- Couples a toy robot's steel wheel shaft to its plastic wheel hub. The hub must come off for service, while this piece stays on the shaft.
- Datum: the shaft's outer tip; mm.
- Shaft: the last 9.7 is knurled, 3.8 across; its tip is tapped M2 for the wheel's screw.
- Bearing bush: its face lies 10 inward from the tip and must not be touched.
- Hub: hexagonal socket from 8.1 inward to a floor 1 beyond the tip; 7.12 across flats at the mouth, 6.93 at the floor.
- Torque: both ways, up to 0.24 N m, where a clutch slips.
- Pull on the wheel: 70 N, taken by the M2 screw.
- Two per robot, 600,000 a year.

A torque of 0.24 N m at the shaft's 1.9 mm radius is 126 N of shear, too much to trust to a smooth press fit, so the knurl has to bite. Acetal is tough enough to be pressed over it: the bore is 3.71, which is 0.09 under the seat, with a chamfer to start it.

Outside it is a hexagon, 7 across flats at the inner end, with the same 0.6° taper as the socket. That leaves 0.15 mm of play along the whole length, and 8.7 mm of it, short of the end's chamfer, drives the hub. The wall over the knurl is at least 1.5 mm.

The outer end is closed by a 1 mm floor with a 2.2 hole for the screw. When the screw is tightened, it clamps this floor and the hub's against the shaft's tip, so the wheel can't creep along the shaft. The inner end stops 0.3 mm short of the bush.

The part in CadQuery (millimetres):

```python
"""Drive hexagon. Pressed on the shaft's knurl; the wheel screw clamps its floor and the hub's against the shaft's end.

Drawn from its inner end, z = 0, which lies 9.7 inward from the shaft's tip; z points outward.
Sizes that end in _X are distances from the robot's middle plane.
"""

from math import sqrt
import cadquery as cq

DRAFT = 0.6
PLAY = 0.1
HEX_AF, HEX_X, HEX_END_X = 7, 69, 79.7
WHEEL_SCREW_D = 2
END_D = 3.8
SHAFT_END_X = 78.7
KNURL_GRIP = 0.09


def hexagon_bore():
    r, depth = (END_D - KNURL_GRIP) / 2, SHAFT_END_X - HEX_X
    return (
        cq.Workplane("XZ")
        .polyline([(0, 0), (r + 0.3, 0), (r, 0.3), (r, depth), (0, depth)])
        .close()
        .revolve(360, (0, 0, 0), (0, 1, 0))
    )


length = HEX_END_X - HEX_X
drive = (
    cq.Workplane("XY")
    .polygon(6, 2 * HEX_AF / sqrt(3))
    .extrude(length, taper=DRAFT)
    .faces(">Z")
    .edges()
    .chamfer(0.4)
    .cut(hexagon_bore())
    .faces(">Z")
    .workplane(origin=(0, 0, length))
    .hole(WHEEL_SCREW_D + 2 * PLAY)
)

result = drive
```
